Needed 50,000 times a year, this rear half of a toy robot's left shoulder and upper arm meets its front half on the plane through the shoulder axis, and together they turn in the trunk and carry the forearm. Distances count outward from the robot's middle: the trunk's side wall has a 25.3 mm hole with its inner bearing face at 57.5 mm and its outside within 65 mm, and a clicking wheel with a 14.2 mm square hole sits between 43 and 55 mm. The elbow's centre is 102 mm out and 22 mm below the axis, its own axis rising 12° outward; the forearm has a knuckle 22 mm wide, 10 mm journals with rings of 1.5 mm cord in grooves of 8 mm root, 12.9 mm either side of centre, and a lug 8 mm wide that stands 15 mm above the elbow's centre with the arm straight and swings backward through 60°, and a raised arm loads the shoulder with 0.11 N m. The front half has four 4.6 mm bosses for 2.2 mm screws. Two are 20 mm above the shoulder axis, 75 and 101 mm out, and end 7 and 4 mm short of the plane where the halves meet; the others are 82 mm out and 21.5 mm below the axis, and 115 mm out and 9.5 mm below it, and stand 1 mm past that plane.

Two ABS half shells can close round a forearm that one hollow piece could not take in, so the arm is split and this half is injection moulded with 1.8 mm walls. Two round caps stand out from them. Left solid, the one behind the shoulder would be 4.2 mm thick in the middle and the one at the outer end of the elbow's axis 3.5 mm, so both would be likely to sink and to slow the moulding. The mould's core therefore reaches 2.4 mm further into the first and 1.7 mm further into the second, much as their outsides run, and leaves 1.8 mm in the middle of each.

Its neck, 25 mm across, turns in the trunk's hole. A 29 mm flange inside the trunk stops the arm from being pulled out. Beyond it, half of a 14 mm square carries the clicking wheel, so the torque goes through flats and needs no screw.

At the elbow an arch 22.8 mm wide clears the knuckle by 0.4 mm a side. Its cheeks are 3 mm thick, which gives the rings a full-width track. The 10.3 mm bore leaves each ring 1.15 mm, a squeeze of 23 %. A slot in the arch lets the forearm's lug swing back. The four screw heads sit in wells on this side, out of sight from the front.

The model, in FreeCAD:

```python
"""Left shoulder back, drawn as the right one and mirrored. The origin is on the shoulder axis at the robot's middle; -X runs outward, +Y up and +Z to the rear."""

import math
import FreeCAD as App
import Part
from FreeCAD import Vector

WALL = 1.8
PIN_DRAFT, COLUMN_DRAFT, SKIN_DRAFT = 0.6, 0.8, 1.5
FIT, PLAY = 0.1, 0.3  # a side for locating, and between moving faces
SPIGOT = 1
SEAT = 2.8
BOSS_WALL = 1.2
WINDOW_DRAFT = 3  # on the edges of a window in the rim, where steel shuts on steel
SCREW_WELL, SCREW_BOSS, SCREW_CLEAR = 4.7, 4.6, 2.4
ELBOW_AT, ELBOW_TILT = (102, -22), 12
ELBOW_GAP = 1.15
ELBOW_RING = 8
ELBOW_BORE = ELBOW_RING + 2 * ELBOW_GAP
SHOULDER_NECK, SHOULDER_RIB_X, DETENT_RIB_X = 25, 57.5, 43.4
DETENT_SQUARE = 14
DETENT_X = 55.1
SHOULDER = [(65.3, -31, 4), (81, -28, 25), (113, 5, 28), (113, 30, 19), (88, 40, 24), (65.3, 27, 5)]
SHOULDER_DEPTH, SHOULDER_CAP = 28, (79, 5)
UPPER_ARM = [(-24.5, -11, 9), (19.7, -11, 6), (19.7, 10, 20), (11, 38, 6), (-24.5, 38, 6)]  # about the elbow
UPPER_ARM_ROWS = [(0, 0, 0, 0, 0), (6, 0.4, 0.4, 1.8, 0.3), (9, 1, 1, 4.7, 1), (11.5, 2.4, 2.4, 9, 2), (15, 6, 6, 17, 4), (17.3, 11, 11, 25, 7), (18, 16, 16, 31, 10)]
FORK_HALF, FORK_WALL = 11.4, 3
ELBOW_LUG = (4, 15)
SHOULDER_SCREWS = [(75, 20, 8), (101, 20, 5), (82, -21.5), (115, -9.5)]
KNUCKLE_R = 11

ORIGIN, X_AXIS, Z_AXIS = Vector(0, 0, 0), Vector(1, 0, 0), Vector(0, 0, 1)


def corners(outline):
    """Each corner's point, radius, and the directions that enter and leave it; and the sense in which the outline runs."""
    points = [Vector(*c[:2]) for c in outline]
    ways = [(b - a).normalize() for a, b in zip(points, points[1:] + points[:1])]
    sense = math.copysign(1, sum(a.cross(b).z for a, b in zip(points, points[1:] + points[:1])))
    return [(p, c[2] if len(c) > 2 else 0, ways[k - 1], ways[k]) for k, (p, c) in enumerate(zip(points, outline))], sense


def grown(outline, by):
    """The outline moved outward."""
    found, sense = corners(outline)
    out = []
    for point, radius, a, b in found:
        moved = point + Vector(a.y + b.y, -a.x - b.x, 0) * (sense * by / (1 + a.dot(b)))
        out.append((moved.x, moved.y, radius and max(radius + by * sense * math.copysign(1, a.cross(b).z), 0.7)))
    return out


def wire(outline, z=0):
    edges, runs = [], []
    for point, radius, a, b in corners(outline)[0]:
        point = point + Vector(0, 0, z)
        half = math.acos(a.dot(b)) / 2
        lead = radius * math.tan(half)
        middle = point + (b - a).normalize() * (radius * (1 / math.cos(half) - 1))
        runs.append((point - a * lead, middle, point + b * lead))
    for (start, middle, end), (after, _, _) in zip(runs, runs[1:] + runs[:1]):
        if (end - start).Length > 1e-6:
            edges.append(Part.Arc(start, middle, end).toShape())
        if (after - end).Length > 1e-6:
            edges.append(Part.LineSegment(end, after).toShape())
    return Part.Wire(edges)


def rect(x0, x1, y0, y1):
    return [(x0, y0), (x1, y0), (x1, y1), (x0, y1)]


def placed(shape, at, angle=0):
    """The shape turned about Z and moved in the parting."""
    return shape.transformed(App.Placement(Vector(*at), App.Rotation(Z_AXIS, angle)).toMatrix())


def block(outline, z0, z1, draft):
    """The outline at z0, extruded to z1. It narrows by the draft (a negative one widens it)."""
    far = grown(outline, -abs(z1 - z0) * math.tan(math.radians(draft)))
    return Part.makeLoft([wire(outline, z0), wire(far, z1)], True, True)


def turned(profile):
    """A profile of (radius, height) revolved about Z."""
    return Part.Face(wire(profile)).rotated(ORIGIN, X_AXIS, 90).revolve(ORIGIN, Z_AXIS, 360)


def post(at, d, z0, z1, draft=PIN_DRAFT):
    """A round block, d across at z0."""
    far = d / 2 - (z1 - z0) * math.tan(math.radians(draft))
    return Part.makeCone(d / 2, far, z1 - z0, Vector(*at, z0))


def half_turned(profile, at=(0, 0), angle=90, sunk=0):
    """The upper half of a profile of (radius, length) revolved about a line in the parting; a core's reaches just under it."""
    face = Part.Face(wire([(c[1], c[0], *c[2:]) for c in profile])).rotated(ORIGIN, X_AXIS, -sunk)
    return placed(face.revolve(ORIGIN, X_AXIS, 180 + 2 * sunk), (*at, 0), angle)


def bore(d, start, end, at=(0, 0), angle=90):
    """The half of a bore that lies in the parting."""
    return half_turned(rect(0, d / 2, start, end), at, angle, 15)


def evenly(rows, count):
    """Rows at even steps, on curves that pass through the given ones and never overshoot them."""
    steps = [math.hypot(b[0] - a[0], math.dist(a[1:], b[1:]) / 2) for a, b in zip(rows, rows[1:])]
    rates = [[(v - u) / h for u, v in zip(a, b)] for a, b, h in zip(rows, rows[1:], steps)]
    slopes = [rates[0], *([2 * p * q / (p + q) if p * q > 0 else 0 for p, q in zip(a, b)] for a, b in zip(rates, rates[1:])), [0, *rates[-1][1:]]]
    out = []
    for i in range(count):
        s, k = i * sum(steps) / (count - 1), 0
        while k < len(steps) - 1 and s > steps[k]:
            s, k = s - steps[k], k + 1
        t, h = s / steps[k], steps[k]
        out.append([(1 + 2 * t) * (1 - t) ** 2 * a + t * (1 - t) ** 2 * h * p + t * t * (3 - 2 * t) * b + t * t * (t - 1) * h * q
                    for a, b, p, q in zip(rows[k], rows[k + 1], slopes[k], slopes[k + 1])])
    return out


def faired(rows, count, degree=70):
    """Rows on one smooth curve that follows the given ones, closer together at its ends."""
    poles = evenly(rows, degree + 1)
    spots = [(1 - math.cos(math.pi * k / (count - 1)) + k / (count - 1)) / 3 for k in range(count)]
    return [[sum(math.comb(degree, i) * t ** i * (1 - t) ** (degree - i) * v for i, v in enumerate(column)) for column in zip(*poles)] for t in spots]


def rounded(height, insets, fullness=2):
    """Rows of a crown that comes in by insets (left, right, bottom, top). Fullness 2 is an ellipse, 4 a cushion."""
    turns = [math.radians(a) for a in (0, 5, 15, 30, 45, 60, 75, 85, 90)]
    return [(height * math.sin(t) ** (2 / fullness), *(i * (1 - abs(math.cos(t)) ** (2 / fullness)) for i in insets)) for t in turns]


def pillow(outline, rows, wall=0, spots=44, levels=13):
    """A sculpted half, lofted from its outline in the parting through rows (height, insets left, right, bottom, top), with draft added.
    With a wall: the room inside it."""
    size, height = wire(outline).BoundBox, rows[-1][0]
    table = [(z, *(i + z * math.tan(math.radians(SKIN_DRAFT)) for i in insets)) for z, *insets in evenly(rows, 200)]
    if wall:
        inner = lambda z, k: max(row[k] + math.sqrt(max(wall ** 2 - (row[0] - z) ** 2, 0)) for row in table if abs(row[0] - z) <= wall + 1e-6)
        heights = [row[0] * (height - wall + 0.5) / height - 0.5 for row in (*table[:190:10], table[-1])]
        table = [(z, *(inner(z, k) for k in range(1, 5))) for z in heights]
    rim = wire(grown(outline, -wall))
    fine, own = rim.discretize(Number=361)[:360], rim.BoundBox
    ways = [b - a for a, b in zip(fine, fine[1:] + fine[:1])]
    run = [0]
    for k in range(360):
        bend = math.atan2(ways[k - 1].cross(ways[k]).Length, ways[k - 1].dot(ways[k]))
        run.append(run[-1] + 1 + 0.7 * math.degrees(bend))
    picks = sorted({sum(r <= run[-1] * k / spots for r in run) - 1 for k in range(spots)})
    shares = [((fine[k].x - own.XMin) / own.XLength, (fine[k].y - own.YMin) / own.YLength) for k in picks]
    sections = [[Vector(size.XMin + left + a * (size.XLength - left - right), size.YMin + low + b * (size.YLength - low - high), z) for a, b in shares]
                for z, left, right, low, high in faired(table, levels)]
    marks, wires = [float(k) for k in (*picks, 360)], []
    cuts = [len(picks) * k // 4 for k in range(5)]
    for points in sections:
        whole = Part.BSplineCurve()
        whole.interpolate(Points=points, PeriodicFlag=True, Parameters=marks)
        whole.setNotPeriodic()
        edges = []
        for a, b in zip(cuts, cuts[1:]):
            quarter = whole.copy()
            quarter.segment(marks[a], marks[b])
            edges.append(quarter.toShape())
        wires.append(Part.Wire(edges))
    return Part.makeLoft(wires, True, False, False, 8)


def rim_window(outline, depth):
    """A notch with leaning edges; it has that outline at its far end."""
    return block(grown(outline, (depth + 1) * math.tan(math.radians(WINDOW_DRAFT))), -1, depth, WINDOW_DRAFT)


def reaches(places):
    return [(place[:2], place[2] if len(place) > 2 else 0) for place in places]


def wells(places):
    """Cuts into the outside of the half that takes the screw heads."""
    return [post(at, SCREW_WELL, SEAT - reach, 70, -PIN_DRAFT) for at, reach in reaches(places)]


def columns(places):
    """The walls round those wells."""
    return [post(at, SCREW_WELL + 2 * BOSS_WALL, -1 - reach, 70, -COLUMN_DRAFT) for at, reach in reaches(places)]


def column_ends(places):
    """What of them stands over the parting."""
    return [post(at, SCREW_WELL + 2 * BOSS_WALL, -reach, 0.5, -COLUMN_DRAFT) for at, reach in reaches(places) if reach]


def sockets(places):
    """In each column's end a recess with a lead-in for the other half's spigot, and the clearance hole."""
    r = SCREW_BOSS / 2 + FIT
    profile = [(0, -0.4), (r + 0.4, -0.4), (r, 0.4), (r, SPIGOT), (SCREW_CLEAR / 2, SPIGOT), (SCREW_CLEAR / 2, SEAT + 0.5), (0, SEAT + 0.5)]
    return [placed(turned(profile), (*at, -reach)) for at, reach in reaches(places)]


def moulding(outside, inside):
    """The piece: what its cavity leaves, less what its core takes."""
    return outside.cut(inside).removeSplitter()


def fork(by=0):
    """The arch between the cheeks of the upper arm."""
    half, radius = FORK_HALF + by, FORK_HALF - 2.5 + 1.5 * by
    arch = block([(-half, -30), (half, -30), (half, half, radius), (-half, half, radius)], -2, 35, -PIN_DRAFT)
    return placed(arch, (*ELBOW_AT, 0), ELBOW_TILT)


def shoulder_skin(wall=0):
    """An egg-shaped shoulder that runs into the forked upper arm."""
    shoulder = pillow(SHOULDER, rounded(SHOULDER_DEPTH, (5, 29, 30, 27), 2.2), wall)
    upper_arm = placed(pillow(UPPER_ARM, UPPER_ARM_ROWS, wall, 32), (*ELBOW_AT, 0), ELBOW_TILT)
    return shoulder.fuse(upper_arm).cut(fork(FORK_WALL * bool(wall)))


def shoulder_windows():
    """The core of the square, the elbow's bore, and in the arch a slot for the forearm's lug."""
    core, reach, (half, top) = DETENT_SQUARE / 2 - 2, FORK_HALF + FORK_WALL + 0.25, ELBOW_LUG
    slot = rim_window(rect(-half - 0.3, half + 0.3, FORK_HALF - 2, top + 1.3), KNUCKLE_R + PLAY)
    return [block(rect(40, 60, -core, core), -1, core, WINDOW_DRAFT), bore(ELBOW_BORE, -reach, reach, ELBOW_AT, ELBOW_TILT),
            placed(slot, (*ELBOW_AT, 0), ELBOW_TILT)]


def shoulder_forms():
    flange, r, square = DETENT_X + 0.2, SHOULDER_NECK / 2, DETENT_SQUARE / 2
    root = half_turned([(0, flange - 0.5), (r + 2, flange + 0.3), (r + 2, SHOULDER_RIB_X - PLAY - 0.1), (r, SHOULDER_RIB_X - PLAY), (r, SHOULDER[0][0] + 2), (0, SHOULDER[0][0] + 2)], angle=0)
    cap = placed(turned([(0, -4), (9.8, -4), (9.6, 0.6, 1.2), (4.5, 2.4, 12), (0, 2.4)]), (*SHOULDER_CAP, SHOULDER_DEPTH))
    elbow_cap = half_turned([(0, 18), (6.5, 18), (6.5, 20.5, 1), (0, 21.4)], ELBOW_AT, ELBOW_TILT)
    # the core reaches into both caps, which would sink if they were solid
    cap_cores = [placed(turned([(0, -4), (7.6, -4), (7.5, -0.6, WALL / 2), (3.5, 2.4 - WALL), (0, 2.4 - WALL)]), (*SHOULDER_CAP, SHOULDER_DEPTH)),
                 half_turned([(0, 16), (4.7, 16), (4.7, 18.9, WALL / 2), (0, 21.4 - WALL)], ELBOW_AT, ELBOW_TILT, 15)]
    outside = shoulder_skin()
    outside = outside.fuse([root, block(rect(DETENT_RIB_X + 1.5, flange + 1, -square, square), 0, square, PIN_DRAFT), cap, elbow_cap])  # neck and square
    outside = outside.fuse(column_ends(SHOULDER_SCREWS))
    outside = outside.cut(wells(SHOULDER_SCREWS))
    inside = shoulder_skin(WALL)
    neck_core = half_turned([(0, flange + 1.6), (r - 2, flange + 2.2), (r - 2, 72), (0, 72)], angle=0, sunk=15)
    inside = inside.fuse([neck_core, *cap_cores])
    inside = inside.cut(columns(SHOULDER_SCREWS))
    inside = inside.fuse([*sockets(SHOULDER_SCREWS), *shoulder_windows()])
    return outside, inside


def make_right_shoulder_back():
    return moulding(*shoulder_forms())


result = make_right_shoulder_back().mirror(ORIGIN, X_AXIS)
Part.show(result)
```
